- Carries a robot arm on a pedestal and lets in its supply. Datum: centre of the underside; angles from X.
- Pedestal: six M8 bolts every 60° from 0°, and 8 mm dowels at 30° and 210°, all on Ø180. Bolts go in from above.
- Arm coupling, middle plane 93.6 mm up: V-rim Ø122 on a Ø116 neck, 30° flanks, bore Ø104, 24 radial hollows 1.9 mm deep, one of them 3 mm wider with a 2.5 mm pin on Ø110. Outside the hollows an O-ring 117×2.65 lies round a Ø117 step, on a land 1.45 mm under the middle plane.
- A light ring, Ø150, and its ring-shaped board, Ø125 to Ø144, sit 75 mm up, bedded in sealant. The board's lead comes up from inside at 140°.
- Supply socket M25×1.5 at 90°, 42 mm up; vent M12×1.5 at 30°, 38 mm up; M4 earth screw inside.
- A 2 mm cover, Ø164, closes the underside: six M3 on Ø155, O-ring 142×2.
- 433 Nm, tilting or turning. Hosed down.
- 1,500 a year.

The underside, the cover's recess, the coupling, the light ring's seat, the pockets' floors under the bolt heads, the earth lug's seat and the flats for socket and vent would be machined on a casting too, so I turn the foot from 6061-T6 and mill the rest, with no casting tool to pay for. The outer curve and the walls of the pockets and the room mate with nothing and could have stayed as cast.

The rim is Ø204 and 21 mm thick. Tilting loads the worst bolt with 4 × 433 / (6 × 0.18) = 1.6 kN, which is little for an M8. Above the rim the body narrows in a curve to the light ring's seat. Six pockets cut into it give each bolt head and its key a way in from above. Their backs stand 80 mm from the axis, which leaves about 10 mm of wall to the Ø140 room inside.

Socket and vent lie between pockets, on flats 81 mm from the axis, where the wall gives the socket some 12 mm of thread. The cover lies in a recess 4.5 mm deep, so that neither it nor its screw heads touch the pedestal.

The model, in FreeCAD:

```python
"""Foot."""

import math

import FreeCAD as App
import Part
from FreeCAD import Vector

SHOULDER_HEIGHT = 218.6


class LARGE:
    r, leg, band = 75, 125, 8
    rim, rim_edge, bore, neck_fillet, teeth = 61, 3.6, 52, 1.5, 24  # coupling


PITCH = {2: 0.4, 2.5: 0.45, 3: 0.5, 4: 0.7, 5: 0.8, 6: 1}
CLEAR = {2: 2.4, 2.5: 2.9, 3: 3.4, 4: 4.5, 5: 5.5, 6: 6.6, 8: 9}
LEAD_IN = 0.5
FLANK = math.tan(math.radians(30))
V_DEPTH = 3
HOLLOW_FACE, HOLLOW_DEPTH = 0.5, 1.9
HOLLOW_LAND = -1.45
SEAL_STEP = 2.5
KEY_TOOTH = 3  # one tooth is this much wider, and takes the pin that clocks the coupling
KEY_PIN = 2.5
KEY_PIN_DEPTH = 5
CORD, GLAND = 2, 1.6  # O-rings, and the room they are squeezed into
# what follows from the sizes above
LARGE.neck = LARGE.rim - V_DEPTH
LARGE.step = LARGE.rim - SEAL_STEP
LARGE.key_pin = (LARGE.bore + LARGE.neck) / 2
FOOT_RADIUS, FOOT_RIM, FOOT_CONE, FOOT_ARC, FOOT_TOP = 102, 21, 97.9, 215, 75
FOOT_COUPLING = SHOULDER_HEIGHT - LARGE.leg
BOLT_CIRCLE, BOLT, BOLTS = 90, 8, 6
POCKET_INNER, POCKET_RADIUS, POCKET_SPREAD = 80, 14, 50
FOOT_COLLAR, FOOT_ROOM, FOOT_ROOM_TOP = 62, 70, 62
EARTH_AT = 60
EARTH_SCREW = 4
FOOT_DOWEL, FOOT_DOWEL_DEPTH, FOOT_DOWEL_ANGLE = 8, 10, 30
COVER = 82
COVER_RECESS = 4.5
COVER_SEAL = 71
COVER_CIRCLE = 77.5
COVER_SCREWS = 6
INLET = 25
INLET_HEIGHT = 42
INLET_FACE = 81
INLET_SPOT = 32
INLET_DEPTH = 15
VENT = 12
VENT_LENGTH = 10
VENT_ANGLE, VENT_HEIGHT, VENT_FACE, VENT_SPOT = 30, 38, 81, 22  # between two bolt pockets
LIGHT_BOARD = (62.5, 72)
LIGHT_LEAD = 5
LIGHT_LEAD_ANGLE = 140

ORIGIN, Z = Vector(0, 0, 0), Vector(0, 0, 1)


def corners(profile):
    """A turned outline with its chamfers drawn. Points are (r, z), (r, z, chamfer) or (r, z, 0, radius of the arc that ends there)."""
    out = []
    for k, (r, z, *more) in enumerate(profile):
        if more and more[0]:
            for r1, z1, *_ in (profile[k - 1], profile[(k + 1) % len(profile)]):
                part = more[0] / math.hypot(r1 - r, z1 - z)
                out.append((r + (r1 - r) * part, z + (z1 - z) * part, 0))
        else:
            out.append((r, z, more[1] if len(more) > 1 else 0))
    return out


def section(profile):
    points = corners(profile)
    edges = []
    for (r0, z0, _), (r1, z1, radius) in zip(points[-1:] + points, points):
        start, end = Vector(r0, 0, z0), Vector(r1, 0, z1)
        if radius:  # the arc bulges to the left of its chord
            chord = math.hypot(r1 - r0, z1 - z0)
            sagitta = radius - math.sqrt(radius**2 - chord**2 / 4)
            middle = (start + end) * 0.5 + Vector(z0 - z1, 0, r1 - r0) * (sagitta / chord)
            edges.append(Part.Arc(start, middle, end).toShape())
        else:
            edges.append(Part.LineSegment(start, end).toShape())
    return Part.Face(Part.Wire(edges))


def turned(profile):
    return section(profile).revolve(ORIGIN, Z, 360)


def drilled(d, z0, z1):
    return Part.makeCylinder(d / 2, abs(z1 - z0), Vector(0, 0, min(z0, z1)))


def tapped(d, z, depth):
    """A blind thread from z upward, with its tap drill and the drill's point."""
    pitch = PITCH[d]
    core, end = (d - pitch) / 2, z + depth + 2 * pitch
    return turned([(0, z), (d / 2, z), (d / 2, z + depth), (core, z + depth), (core, end), (0, end + core * math.tan(math.radians(20)))])


def polar(shape, radius, count, start_angle=0):
    """Copies of a shape, evenly spaced on a circle around Z."""
    moved = shape.translated(Vector(radius, 0, 0))
    return [moved.rotated(ORIGIN, Z, start_angle + k * 360 / count) for k in range(count)]


def hollowed_rim(s):
    """From the fillet on the shoulder over the neck, the V-rim and the O-ring's land to the bore."""
    return [(s.neck + s.neck_fillet, -s.band), (s.neck, s.neck_fillet - s.band, 0, s.neck_fillet), (s.neck, -s.rim_edge - V_DEPTH * FLANK), (s.rim, -s.rim_edge), (s.rim, HOLLOW_LAND), (s.step, HOLLOW_LAND), (s.step, HOLLOW_FACE), (s.bore, HOLLOW_FACE)]


def flank_width(z, tooth):
    """Half the width of a tooth, or of its hollow, at height z."""
    return (z - HOLLOW_FACE + HOLLOW_DEPTH) / FLANK + (KEY_TOOTH / 2 if tooth == 0 else 0)


def hollows(s):
    out, low, high = [], HOLLOW_FACE - HOLLOW_DEPTH, HOLLOW_FACE + 1
    for k in range(s.teeth):
        foot, top = flank_width(low, k), flank_width(high, k)
        vee = [(-foot, low)] * (k == 0) + [(foot, low), (top, high), (-top, high)]
        points = [Vector(s.bore - 2, y, z) for y, z in vee]
        hollow = Part.Face(Part.makePolygon(points + points[:1])).extrude(Vector(s.rim - s.bore + 3, 0, 0))
        out.append(hollow.rotated(ORIGIN, Z, k * 360 / s.teeth))
    return out


KEY_PIN_FOOT = HOLLOW_FACE - HOLLOW_DEPTH - KEY_PIN_DEPTH


def key_pin_seat(s):
    return drilled(KEY_PIN, KEY_PIN_FOOT, HOLLOW_FACE).translated(Vector(s.key_pin, 0, 0))


def foot_profile():
    s = LARGE
    return [(COVER + 0.3, 0, LEAD_IN), (FOOT_RADIUS, 0, 1), (FOOT_RADIUS, FOOT_RIM, 1.5), (FOOT_CONE, FOOT_RIM), (s.r + 0.3, FOOT_TOP, 0, FOOT_ARC),
            (FOOT_COLLAR, FOOT_TOP), (FOOT_COLLAR, FOOT_COUPLING - s.band, LEAD_IN), *[(r, z + FOOT_COUPLING, *arc) for r, z, *arc in hollowed_rim(s)],
            (s.bore, FOOT_ROOM_TOP, 1), (FOOT_ROOM - 2, FOOT_ROOM_TOP), (FOOT_ROOM, COVER_RECESS + GLAND),
            (COVER_SEAL + CORD, COVER_RECESS + GLAND), (COVER_SEAL + CORD, COVER_RECESS), (COVER + 0.3, COVER_RECESS)]


def pocket_outline(reach=20):
    """A bolt pocket along X: the two flanks and the round back between them."""
    spread, centre = math.radians(POCKET_SPREAD), POCKET_INNER + POCKET_RADIUS
    x, y = centre - POCKET_RADIUS * math.sin(spread), POCKET_RADIUS * math.cos(spread)
    far = (x + 2 * reach * math.cos(spread), y + 2 * reach * math.sin(spread))
    return [far, (x, y), (x, -y), (far[0], -far[1])]


INLET_PLACE = App.Placement(Vector(0, INLET_FACE, INLET_HEIGHT), App.Rotation(Z, Vector(0, 1, 0)))
VENT_AXIS = Vector(math.cos(math.radians(VENT_ANGLE)), math.sin(math.radians(VENT_ANGLE)), 0)
VENT_PLACE = App.Placement(VENT_AXIS * VENT_FACE + Vector(0, 0, VENT_HEIGHT), App.Rotation(Z, VENT_AXIS))
EARTH_PLACE = Vector(EARTH_AT, 0, FOOT_ROOM_TOP)

part = turned(foot_profile())

a, b, c, d = [Vector(x, y, FOOT_RIM) for x, y in pocket_outline()]
back = Part.Arc(b, Vector(POCKET_INNER, 0, FOOT_RIM), c).toShape()
pocket = Part.Face(Part.Wire(Part.makePolygon([c, d, a, b]).Edges + [back])).extrude(Vector(0, 0, FOOT_TOP))
part = part.cut(polar(pocket, 0, BOLTS)).removeSplitter()

holes = polar(drilled(CLEAR[BOLT], 0, FOOT_RIM), BOLT_CIRCLE, BOLTS)
holes += polar(drilled(FOOT_DOWEL, 0, FOOT_DOWEL_DEPTH), BOLT_CIRCLE, 2, FOOT_DOWEL_ANGLE)
holes += polar(tapped(3, COVER_RECESS, 7), COVER_CIRCLE, COVER_SCREWS)
holes.append(tapped(EARTH_SCREW, 0, 8.5).translated(EARTH_PLACE))
part = part.cut(holes)

for hole in (drilled(INLET, -INLET_DEPTH - 5, 0), drilled(INLET_SPOT, 0, 20)):
    part = part.cut(hole.transformed(INLET_PLACE.toMatrix()))
for hole in (drilled(VENT, -VENT_LENGTH - 5, 0), drilled(VENT_SPOT, 0, 20)):
    part = part.cut(hole.transformed(VENT_PLACE.toMatrix()))
part = part.cut(polar(drilled(LIGHT_LEAD, FOOT_ROOM_TOP - 15, FOOT_TOP), sum(LIGHT_BOARD) / 2, 1, LIGHT_LEAD_ANGLE))

coupling = [tool.translated(Vector(0, 0, FOOT_COUPLING)) for tool in [*hollows(LARGE), key_pin_seat(LARGE)]]
part = part.cut(coupling)

result = part.removeSplitter()
Part.show(result)
```
